Design the spring that softens heel strike in a prosthetic foot. Datum: midpoint between its two bolts, on its upper face, which there rises 3° toward the rear.

- Above it lies the foot's main blade, split lengthwise down the middle. It is flat to 42 mm aft of the datum, then curves away upward.
- Two nuts with 8.95 mm barrels and 15.5 mm flanges, 30 mm apart, are bonded in from below.
- Ground load 137 mm aft, leaning 18° forward: 1,330 N for 2 million steps, 4,480 N once.
- The foot cover is 62 mm wide inside at the heel and ends 152 mm aft. It hooks over the spring's last 6 mm.
- The blade's halves must stay free to move separately.
- Fresh water; 400 a year.

The load acts 89 mm behind the blade's last flat contact, so a step brings 1,330 × 0.089 = 118 N m there. I use carbon-epoxy prepreg (bakelite in the parts list), cured in a heated mould. At 7 mm thick and 61 mm net width the section modulus is about 500 mm³, and the stress 240 MPa in a step and 800 at the ultimate load. At 6 mm the latter would be near 1,090, too close to the laminate's 1,200.

The full 7 mm runs past the contact. Ply drops then leave 4.4 mm at the end, where little moment remains. The rear arches down at 150 mm radius and narrows from 64 to 52 mm to fit the cover.

An unbroken plate would tie the blade's halves together, so 1.6 mm slots are sawn from both ends. A bridge between them, about 24 mm long on top and 14 underneath, keeps the two halves in line. The nut holes are reamed to 9 mm for the bond.

The model, in FreeCAD:

```python
"""Heel spring. The origin lies at the back of the foot cover, level with its underside; x runs aft, z up.
The brief's datum is at (-155.6, 0, 25.0)."""

import math
import FreeCAD as App
import Part
from FreeCAD import Vector

FAR = 600  # beyond every piece
SEAT = (-156, 32)  # top of the blade at the bolts
SEAT_SLOPE = 3
SEAT_T = 7  # blade thickness at the bolts
FOOT_W = 64
SLOT_W = 1.6
SAW_D = 63  # the slots end in the round of the slitting saw
SAW_THROUGH = 9
HEEL_T = 7  # from the bolts to past its fulcrum; ply drops leave 4.4 at its end
HEEL_FORE = [14]
HEEL_AFT = [80, (150, -19), 20]
HEEL_TAPER_AFT = [54, (300, 1.5), 18, (150, -19), 26]  # underside
HEEL_W, HEEL_L, HEEL_R = 52, 32, 16  # width at the arch, length and tip radius of the end
HEEL_NARROWS = 30, 82
HEEL_FRONT_SLOT = [HEEL_AFT[0], (HEEL_AFT[1][0], -1)]  # courses to the saw's last places
HEEL_REAR_SLOT = [*HEEL_AFT[:2], 23]
BOLT_PITCH = 30
NUT_D = 9
NUT_LEAD = 0.3


def polar(angle, length=1.0):
    return Vector(math.cos(math.radians(angle)), math.sin(math.radians(angle)), 0) * length


def walk(steps, depth, below, way):
    """Stretches (start, middle, end, slope at the start, turn) from the seat; the course lies depth under it, the line below the course."""
    slope, out = SEAT_SLOPE, []
    here = Vector(*SEAT) + polar(slope - 90, depth + below)
    for step in steps:
        if isinstance(step, tuple):
            radius, turn = math.copysign(step[0], step[1]) + below, way * step[1]
            centre = here + polar(slope + 90, radius)
            points = [centre + polar(slope + turn * k / 2 - 90, radius) for k in range(3)]
        else:
            turn, points = 0, [here + polar(slope, way * step * k / 2) for k in range(3)]
        out.append((*points, slope, turn))
        here, slope = points[2], slope + turn
    return out


def course(fore, aft, depth=0.0, below=0.0):
    """The stretches from front to rear, with one straight across the seat."""
    front = [(c, b, a, slope + turn, -turn) for a, b, c, slope, turn in walk(fore, depth, below, -1)][::-1]
    rear = walk(aft, depth, below, 1)
    a, c = front[-1][0], rear[0][2]
    return [*front[:-1], (a, (a + c) * 0.5, c, SEAT_SLOPE, 0), *rear[1:]]


def slab(outline, half, placement):
    """A closed outline in XY, its lines (start, end) and arcs (start, middle, end) in order, extruded by half to each side and placed."""
    edges = [Part.Arc(*points).toShape() if len(points) == 3 else Part.makeLine(*points) for points in outline]
    face = Part.Face(Part.Wire(edges))
    face.translate(Vector(0, 0, -half))
    return face.extrude(Vector(0, 0, 2 * half)).transformed(placement.toMatrix())


def band(upper, lower):
    """The side view between two courses."""
    there = [(a, b, c) if turn else (a, c) for a, b, c, _, turn in upper]
    back = [(c, b, a) if turn else (c, a) for a, b, c, _, turn in lower[::-1]]
    return [*there, (upper[-1][2], lower[-1][2]), *back, (lower[0][0], upper[0][0])]


def tangent(point, slope):
    """The plane that touches a course: x aft along it, z up from it."""
    return App.Placement(Vector(point.x, 0, point.y), App.Rotation(Vector(0, 1, 0), -slope))


def nose(length, width, radius):
    """Half of a rounded end with its tip at the origin: the side's start, the side arc's middle, the joint, the tip arc's middle."""
    big = radius + ((length - radius) ** 2 + (width / 2 - radius) ** 2) / (width - 2 * radius)
    sweep = math.degrees(math.asin((length - radius) / (big - radius)))
    side, tip = Vector(length, width / 2 - big, 0), Vector(radius, 0, 0)
    return [side + polar(90, big), side + polar(90 + sweep / 2, big), side + polar(90 + sweep, big), tip + polar(135 + sweep / 2, radius)]


def plan(half):
    """An outline symmetric about x from its half outline: points (x, y), or (middle, end) for an arc."""
    there, here = [], half[0]
    for step in half[1:]:
        there.append((here, *step) if isinstance(step, list) else (here, step))
        here = there[-1][-1]
    back = [[Vector(p.x, -p.y, 0) for p in points[::-1]] for points in there[::-1]]
    return [*there, *back]


HEEL = course(HEEL_FORE, HEEL_AFT, SEAT_T)
HEEL_TAPER = course(HEEL_FORE, HEEL_TAPER_AFT, SEAT_T + HEEL_T)
SIDE_PLANE = App.Placement(Vector(0, 0, 0), App.Rotation(Vector(1, 0, 0), 90))
SEAT_PLANE = tangent(Vector(*SEAT), SEAT_SLOPE)
HEEL_END_PLANE = tangent(HEEL[-1][2], HEEL[-1][3])
BOLTS = [(0, side * BOLT_PITCH / 2) for side in (-1, 1)]
HEEL_SAW_ENDS = [course(HEEL_FORE, steps, SEAT_T, SAW_D / 2 - SAW_THROUGH)[-1][2] for steps in (HEEL_FRONT_SLOT, HEEL_REAR_SLOT)]


def narrowing(start, end, wide, narrow):
    """Two like arcs that lead from one width to the other."""
    a, c = Vector(start, wide / 2, 0), Vector(end, narrow / 2, 0)
    b, sweep = (a + c) * 0.5, 2 * math.degrees(math.atan2(a.y - c.y, end - start))
    radius = (end - start) / 2 / math.sin(math.radians(sweep))
    bow = polar(90 - sweep / 2, radius) - Vector(0, radius, 0)
    return [a, [a + bow, b], [c - bow, c]]


def heel_waist_outline():
    return [Vector(-FAR, 0, 0), Vector(-FAR, FOOT_W / 2, 0), *narrowing(*HEEL_NARROWS, FOOT_W, HEEL_W), Vector(FAR, HEEL_W / 2, 0), Vector(FAR, 0, 0)]


def heel_end_outline():
    start, side, joint, tip = [Vector(-p.x, p.y, 0) for p in nose(HEEL_L, HEEL_W, HEEL_R)]
    return [Vector(-FAR, 0, 0), Vector(-FAR, FOOT_W, 0), Vector(-1.5 * HEEL_L, FOOT_W, 0), Vector(-1.5 * HEEL_L, start.y, 0), start, [side, joint], [tip, Vector(0, 0, 0)]]


def longer(steps, by=5):
    return [*steps[:-1], steps[-1] + by]


def heel_slots():
    front, rear = HEEL_SAW_ENDS
    slots = [Part.makeCylinder(SAW_D / 2, SLOT_W, Vector(p.x, -SLOT_W / 2, p.y), Vector(0, 1, 0)) for p in (front, rear)]
    slots.append(Part.makeBox(FAR, SLOT_W, 2 * SAW_D, Vector(front.x - FAR, -SLOT_W / 2, front.y - SAW_D)))
    box = Part.makeBox(FAR, SLOT_W, 2 * SAW_D, Vector(0, -SLOT_W / 2, -SAW_D))
    slots.append(box.transformed(tangent(rear, HEEL[-1][3]).toMatrix()))
    return slots


spring = slab(band(course(HEEL_FORE, longer(HEEL_AFT), SEAT_T), HEEL_TAPER), FOOT_W / 2, SIDE_PLANE)
spring = spring.common(slab(plan(heel_waist_outline()), FAR, SEAT_PLANE))
spring = spring.common(slab(plan(heel_end_outline()), FAR, HEEL_END_PLANE))
for slot in heel_slots():
    spring = spring.cut(slot)
for x, y in BOLTS:
    base = Vector(x, y, -SEAT_T - HEEL_T)
    hole = Part.makeCylinder(NUT_D / 2, 2 * HEEL_T, base)
    lead = Part.makeCone(NUT_D / 2 + NUT_LEAD, NUT_D / 2, NUT_LEAD, base)
    for tool in (hole, lead):
        spring = spring.cut(tool.transformed(SEAT_PLANE.toMatrix()))

result = spring.removeSplitter()
Part.show(result)
```
